In a motor's encoder socket, the cable's screen arrives on two prongs, one on each side of the data pins. Both must be connected to one wire inside.

- The plug expects two flat prongs, 0.8 x 0.6 mm, 7.8 mm apart, ending 3 mm above the socket's floor.
- Two data pins, 0.6 mm thick, stand between them, on a line 1.3 mm to one side of the prongs' line. Nothing may touch them.
- The floor is plastic with two holes of 0.8 x 0.6 mm, 2.4 mm deep.
- Fitted from the plug side; it must hold when the plug is pulled.
- One wire is soldered on behind the floor.
- The plug needs the space above 1 mm over the floor.
- 60,000 a year.

Two separate pins would need a jumper soldered behind the socket. One flat blank with both prongs does that job by itself: a bridge 0.8 mm high joins them along the floor, under the space the plug needs. The sheet is 0.6 mm thick, so the bridge passes the data pins with 1.3 − 0.6 = 0.7 mm to spare.

The bridge also acts as the stop. It rests on the floor and takes the push of the plug, with a small shoulder outside each prong, 9.1 mm overall.

Each leg has two barbs on both edges, 0.88 mm across in a 0.8 mm hole, sloped for entry and square against the pull. Both legs end in a 0.6 mm wide tail that stands 2.1 mm out behind the plastic, so the wire can go on either.

Phosphor bronze keeps the slim prongs straight. The part is stamped from strip and needs no bending.

The model, in build123d:

```python
"""Shield contact."""

from build123d import *

PRESS = 0.04
BARB = 0.04
SIGNAL_FLOOR = 1
PIN_W, PIN_T, PIN_H, PIN_TAIL, PIN_SHOULDER = 0.8, 0.6, 3, 4.5, 1.3
SHIELD_X = 3.9
SIGNAL_SPIGOT_H = 1.4


def shape(corners, plane=Plane.XY):
    """A face through corners; a third number rounds its corner."""
    with BuildSketch(plane) as face:
        turning = sum(a[0] * b[1] - a[1] * b[0] for a, b in zip(corners, [*corners[1:], corners[0]]))
        Polygon(*[c[:2] for c in (corners if turning > 0 else corners[::-1])], align=None)
        for radius in {c[2] for c in corners if len(c) > 2}:
            fillet([face.vertices().sort_by_distance((*c[:2], 0))[0] for c in corners if c[2:] == (radius,)], radius)
    return face.sketch


def mirrored(side):
    return side + [(-x, y) for x, y in side[::-1]]


def shank_side(width, tail, held):
    """One edge of a flat contact below the socket's floor: solder tail, two barbs and the pressed shank."""
    root, barb, pitch = width / 2 - 0.1, width / 2 + BARB, held / 3
    return [(root, -tail), (root, -held), (barb, pitch - held), (root, pitch - held), (barb, -pitch), (root, -pitch),
        (width / 2 + PRESS / 2, -pitch / 2), (width / 2 + PRESS / 2, 0)]


def tab_side(width, height):
    """One edge of a contact's point."""
    return [(width / 2, height - width / 2), (width / 4, height)]


PIN_SHANK = shank_side(PIN_W, PIN_TAIL, SIGNAL_FLOOR + SIGNAL_SPIGOT_H)
PIN_COLLAR, PIN_POINT = [(PIN_SHOULDER / 2, 0), (PIN_SHOULDER / 2, PIN_W)], [(PIN_W / 2, PIN_W), *tab_side(PIN_W, PIN_H)]


def shield_corners():
    """Two pins whose shoulders run together into a bridge."""
    return mirrored([
        *[(SHIELD_X - x, y) for x, y in PIN_SHANK[::-1]], *[(SHIELD_X + x, y) for x, y in PIN_SHANK + PIN_COLLAR + PIN_POINT],
        *[(SHIELD_X - x, y) for x, y in PIN_POINT[::-1]]])


with BuildPart() as contact:
    extrude(shape(shield_corners()), PIN_T)

result = contact.part
```
